An M8 screw passes upward through a 20 mm square stainless tube with 2 mm walls and pulls a suspension bracket down on its top; something inside must keep the tube from collapsing. Taking the tube's underside as datum, the screw's 13 mm head bears at 0, the bracket at 20 mm, and both walls have 14 mm holes on the screw's axis. Clamping force is up to 12 kN, in wet surroundings. Each machine has five such places: 500 a year.

A 2 mm tube wall would sink under 12 kN, so the clamp has to run through a sleeve from screw head to bracket. Its length is the tube's, 20 mm, and its ends lie flush with both faces.

I make it 13.9 mm outside, a free fit in the 14 mm holes, and 8.5 mm inside for the M8 screw. The ends have 0.5 mm chamfers, which help it in and leave a small groove for a weld. They are also the weakest section: 12.9 mm over 8.5 gives 74 mm², so 12 kN is 162 MPa, below the 205 or so at which 304 yields.

Turned from bar, it needs one chucking and a parting cut. Stainless 304 matches the tube, so it can be welded in.

The part in build123d (millimetres):

```python
"""Crush sleeve."""

import math
from build123d import *

TUBE = 20
SLEEVE_D = 14


def sin(angle):
    return math.sin(math.radians(angle))


def tan(angle):
    return math.tan(math.radians(angle))


def neighbours(corners):
    points = [Vector(c[0], c[1]) for c in corners]
    return [(p, (points[k - 1] - p).normalized(), (points[(k + 1) % len(points)] - p).normalized(), c[2] if len(c) > 2 else 0)
            for k, (p, c) in enumerate(zip(points, corners))]


def outline(corners):
    """A face through corners (x, y) or (x, y, radius)."""
    bends = []
    for p, back, on, r in neighbours(corners):
        half = back.get_angle(on) / 2
        bends.append((p + back * r / tan(half), p + (back + on).normalized() * (r / sin(half) - r), p + on * r / tan(half)) if r else (p, p, p))
    edges = []
    for (a, m, b), following in zip(bends, bends[1:] + bends[:1]):
        edges += [Edge.make_three_point_arc(a, m, b)] if (a - b).length > 1e-6 else []
        edges += [Edge.make_line(b, following[0])] if (b - following[0]).length > 1e-6 else []
    face = Face(Wire(edges))
    return face if face.normal_at().Z > 0 else -face


def turn(profile, mode=Mode.ADD):
    """Revolves corners (radius, z) about z."""
    revolve(Plane.XZ.location * outline(profile), Axis.Z, mode=mode)


def sleeve_profile():
    """It takes the clamp of a link bracket's screw through the tube."""
    r = SLEEVE_D / 2 - 0.05
    return [(4.25, 0), (r - 0.5, 0), (r, 0.5), (r, TUBE - 0.5), (r - 0.5, TUBE), (4.25, TUBE)]


with BuildPart() as sleeve:
    turn(sleeve_profile())

result = sleeve.part
```
